Three of these per kit, 150,000 a year, sit at the ends of long thin shafts inside a toy arm and mesh with crown gears on its joints.

Use the joint's axis as datum and measure along the shaft. The crown gear has 25 teeth, module 1, 20°, at 12.1 to 14.1 mm, and its pitch plane lies 5 mm from the shaft's axis. It must turn once for 2.5 turns of the shaft. Bearing parts round the joint reach out to 9.9 mm. At 20.0 mm a 1.6 mm wall begins, with a saddle 4.9 mm wide that carries this end of the shaft. The shaft is steel hexagon bar, 2 mm across the flats, and ends at 11.9 to 13.0 mm. It must not shift toward the middle of the arm. The teeth take up to 48 N when the gripper jams. Assembly is by hand and there is no grease.

One turn for 2.5 against 25 teeth makes this a 10-tooth pinion. The wall asks for a journal too. The bar's corners would cut the saddle, so the pinion brings its own: a round neck, 4.6 mm in diameter and 4 mm long, that runs with 0.3 mm of play.

The teeth begin at 12.1 mm with the crown's and run on to 19.8 mm. So the pinion is solid right up to the neck, and its step stands 0.2 mm from the wall. That step stops the shaft from moving inward.

A hexagonal bore of 1.93 mm grips the bar over more than 10 mm and carries 48 N x 5 mm = 240 N mm without a pin. A round lead-in at the neck's end helps to start it by hand. Acetal runs dry in the saddle. It is moulded along the axis, so teeth and neck come from one tool without side cores.

CAD program (build123d, mm):

```python
"""Arm pinion. z runs along the shaft toward the middle of the arm; z = 0 is the outer end of the teeth, 12.1 mm from the joint's axis."""

import functools
import math
from build123d import *

DRAFT = 0.6  # degrees
TAPER = math.tan(math.radians(DRAFT))
LEAD = 0.4  # lead-in chamfers
HEX = 2  # across the flats of the shaft
JOURNAL = 4.6  # diameter of the neck
ADDENDUM, DEDENDUM, ROOT_ROUND = 0.85, 1.15, 0.2  # in modules
COARSE = 1.0
PINION_TEETH = 10
ARM_FACE = 7.7
ARM_NECK = 4


def polar(radius, angle, centre=(0, 0)):
    return centre[0] + radius * math.cos(math.radians(angle)), centre[1] + radius * math.sin(math.radians(angle))


def disc(d, *places):
    with BuildSketch() as sketch:
        with Locations(*(places or [(0, 0)])):
            Circle(d / 2)
    return sketch.sketch


def outline(*points):
    """A polygon; a third number rounds that corner."""
    area = sum(a[0] * b[1] - b[0] * a[1] for a, b in zip(points, [*points[1:], points[0]]))
    with BuildSketch() as sketch:
        Polygon(*[point[:2] for point in (points if area > 0 else points[::-1])], align=None)
        for radius in {point[2] for point in points if len(point) > 2 and point[2]}:
            spots = [point[:2] for point in points if point[2:] == (radius,)]
            fillet([v for v in sketch.vertices() if any(math.dist((v.X, v.Y), spot) < 1e-4 for spot in spots)], radius)
    return sketch.sketch


def hexagon(across):
    return outline(*[polar(across / math.sqrt(3), 60 * k) for k in range(6)])


def thinning(module):
    """Half the backlash of a pair."""
    return min(0.15 * module, 0.125)


def involute(angle):
    return math.tan(angle) - angle


@functools.cache
def spur(module, teeth):
    """Involute teeth with round roots, the first on +X."""
    pitch, pressure = module * teeth / 2, math.radians(20)
    base, tip, root = pitch * math.cos(pressure), pitch + ADDENDUM * module, pitch - DEDENDUM * module
    foot = root + ROOT_ROUND * module
    start = base if base > foot + 0.1 * module else foot
    half = lambda r: math.degrees((math.pi * module / 2 - thinning(module)) / (2 * pitch) + involute(pressure) - involute(math.acos(min(base / r, 1))))
    step, edges = 360 / teeth, []
    for k in range(teeth):
        for side in (-1, 1):
            flank = [polar(r, k * step + side * half(r)) for r in (start, (start + tip) / 2, tip)]
            edges.append(Edge.make_three_point_arc(*flank))
            if start > foot:
                edges.append(Edge.make_line(polar(foot, k * step + side * half(foot)), flank[0]))
        edges.append(Edge.make_line(polar(tip, k * step - half(tip)), polar(tip, k * step + half(tip))))
        edges.append(Edge.make_three_point_arc(polar(foot, k * step + half(foot)), polar(root, (k + 0.5) * step), polar(foot, (k + 1) * step - half(foot))))
    return Sketch([Face(Wire(edges))])


def prism(sketch, z0, z1, taper=DRAFT):
    """The sketch at z0, drawn out to z1 and narrowing on the way."""
    way = 1 if z1 > z0 else -1
    solids = extrude(Pos(0, 0, z0) * sketch, abs(z1 - z0), dir=(0, 0, way), mode=Mode.PRIVATE).solids()
    if taper:
        sides = lambda solid: [face for face in solid.faces() if abs(face.normal_at().Z) < 0.5]
        solids = [solid.draft(sides(solid), Plane((0, 0, z0), z_dir=(0, 0, way)), taper) for solid in solids]
    return Part(solids)


def pad(sketch, z0, z1, taper=DRAFT):
    add(prism(sketch, z0, z1, taper))


def pocket(sketch, z0, z1, taper=DRAFT):
    cut(prism(sketch, z0, z1, taper))


def plate(sketch, z0, z1):
    """Teeth and walls to 3 mm, which need no draft."""
    pad(sketch, z0, z1, 0)


def hole(sketch, z0, z1):
    pocket(sketch, z0, z1, 0)


def taper_of(length):
    """Short seats need no draft."""
    return 0 if length <= 3 else TAPER


def bore(d, z0, z1, *places, straight=False):
    """Round holes to z1, with a lead-in at their mouth z0."""
    taper = 0 if straight else taper_of(abs(z1 - z0))
    lead, end = math.copysign(LEAD, z1 - z0), d / 2 - abs(z1 - z0) * taper
    core = turned((0, z0), (d / 2 + LEAD, z0), (d / 2 - LEAD * taper, z0 + lead), (end, z1), (0, z1))
    cut(*[Pos(at) * core for at in places or [(0, 0)]])


def cut(*solids):
    add(list(solids), mode=Mode.SUBTRACT)


def turned(*points):
    """A profile in (radius, z), revolved about z."""
    return revolve(Plane.XZ * outline(*points), Axis.Z, mode=Mode.PRIVATE)


def hex_bore(z0, z1):
    """The seat of a shaft that comes in at z0."""
    hole(hexagon(HEX - 0.07), z0, z1)
    bore(1.8, z0, z0 + math.copysign(1, z1 - z0))


teeth = PINION_TEETH

with BuildPart() as pinion:
    plate(spur(COARSE, teeth), 0, ARM_FACE)
    pad(disc(JOURNAL), ARM_FACE, ARM_FACE + ARM_NECK)
    hex_bore(ARM_FACE + ARM_NECK, 0)

result = pinion.part
```
